Elastic cords hold a battery on a drone's tray, and the crew hooks them on by hand. This fitting is the anchor for a cord's end.

- It stands on a flat aluminium tray, over one 3.4 mm hole for an M3 screw whose head is 5.5 mm across.
- The cord's hook needs an opening of at least 10 mm, and room to pass under the rim.
- The cord may pull straight up with 160 N without bending the fitting for good.
- No sharp step may stand up where gloves and cords pass.
- Rain and damp storage.
- 450 a year, as light as practical.

A flat strip with one bend does the job, so it is laser-cut and bent with no tool of its own. Rain calls for stainless.

The pull decides the temper. The hook can hang on the eye's far rim, about 28.5 mm from the edge of the screw's head, so 160 N makes 4.6 N m. A strip 11 mm wide and 1.5 mm thick has a section modulus of 4.1 mm³ and sees about 1100 MPa. Soft stainless would stay bent, and so might full-hard 301, which can yield from about 965 MPa. Spring-hard 301 with a proof stress of at least 1200 MPa should come back, which a pull test at the far rim must confirm.

Hard strip cracks in a tight bend, so the inside radius is 6 mm and the bend only 15 degrees. That still lifts the eye off the tray for the hook.

The eye is a ring, 21 mm outside and 12 inside, with 4.5 mm of metal all round. The screwed end is rounded to the strip's width, so that no corner catches a glove. The ring's rim stands nearly 8 mm off the tray, where square edges would be a sharp step for gloves and cords. So the outline and the eye are rounded by 0.3 mm on both faces after cutting, while the strip is still flat. That takes only about 1% off the strip's section modulus. The corners where the ring meets the strip have a radius of 3 mm, so that the rounding runs on through them.

The part in CadQuery (millimetres):

```python
"""Cord eye."""

import cadquery as cq

M3_CLEAR = 3.4
CORD_T, CORD_BEND_R = 1.5, 6  # spring-hard strip and its inside bend radius; the eye is to bear 160 N upward
CORD_EYE = dict(width=11, base=9, reach=13, outer=21, inner=12, angle=15)
EDGE_ROUND, NECK_ROUND = 0.3, 3  # for gloves and cords, on both faces; and in plan, where the ring meets the strip


def cord_fitting(width, base, reach, outer, inner, angle):
    """A tab screwed down at the origin, bent up toward +x into an eye for the battery's cord."""
    axis_z = CORD_T + CORD_BEND_R
    tab = (
        cq.Workplane()
        .circle(width / 2)
        .extrude(CORD_T)
        .union(cq.Workplane().box(base, width, CORD_T, centered=(False, True, False)))
        .faces(">Z")
        .workplane(origin=(0, 0, 0))
        .hole(M3_CLEAR)
    )
    bend = (
        cq.Workplane("YZ", origin=(base, 0, 0))
        .moveTo(0, CORD_T / 2)
        .rect(width, CORD_T)
        .revolve(angle, (0, axis_z), (-1, axis_z))
    )
    eye = (
        cq.Workplane()
        .box(reach, width, CORD_T, centered=(False, True, False))
        .union(cq.Workplane().moveTo(reach, 0).circle(outer / 2).extrude(CORD_T))
        .edges("|Z")
        .edges(">>X[1]")
        .fillet(NECK_ROUND)
        .cut(cq.Workplane().moveTo(reach, 0).circle(inner / 2).extrude(CORD_T))
        .translate((base, 0, 0))
        .rotate((base, 0, axis_z), (base, -1, axis_z), angle)
    )
    # all round the outline and the eye, but not at the screw's hole; the edges between these arcs follow them
    return (
        tab.union(bend)
        .union(eye)
        .edges("%CIRCLE")
        .filter(lambda e: e.radius() > M3_CLEAR)
        .fillet(EDGE_ROUND)
    )


result = cord_fitting(**CORD_EYE)
```
